- Presses on the rear of a transformer's upper yoke and serves as its main earth point.
- Datum: the middle of the yoke's rear face. The yoke is 150 mm long and 30 mm high; the coils and their leads begin at its lower edge.
- Two M4 core bolts at x = ±60, heads on this side. Each head sits on an insulating bush with a 5.2 mm shoulder, 1.5 mm long, which must not pass through to the core.
- Under one bolt lies an earth foil 20 mm wide, centred on the bolt. It must be fully covered across its width.
- Two M4 earth studs, pressed in from behind: one for a ring lug 8 mm wide, one for an angled push-on tab that reaches 9 mm to the side.
- Dry cabinet air.
- 2,000 a year.

This is a flat steel bar with four holes, so laser cutting does it without a tool. Tumbling takes off the burrs, and zinc plating keeps the earth contacts clean.

The 2 mm thickness takes the bush's 1.5 mm shoulder with 0.5 to spare. The bolt holes are 5.5 mm, so the shoulder centres the bolt and keeps it off the steel.

At 140 mm long, the strip runs 10 mm past each bolt and so covers the full width of the 20 mm foil. Its height of 20 mm leaves 5 mm of the yoke free below, toward the coils and their leads.

The stud holes are 4 mm, drilled after cutting. One is at the middle and the other 30 mm to the side, which leaves room for lug, tab and a spanner between them. The corners have a 2 mm radius.

CAD program (CadQuery, mm):

```python
"""Clamp strip."""

import cadquery as cq

LIMB = 30
COIL_PITCH = 2 * LIMB
THREAD = 4
BUSH_HOLE = 5.5
EARTH_X = 30
STRIP_L, STRIP_H, STRIP_T = 140, 20, 2

strip = (
    cq.Workplane("XY")
    .box(STRIP_L, STRIP_H, STRIP_T, centered=(True, True, False))
    .edges("|Z")
    .fillet(STRIP_T)
    .faces(">Z")
    .workplane()
    .pushPoints([(0, 0), (EARTH_X, 0)])
    .hole(THREAD)
    .pushPoints([(-COIL_PITCH, 0), (COIL_PITCH, 0)])
    .hole(BUSH_HOLE)
)

result = strip
```
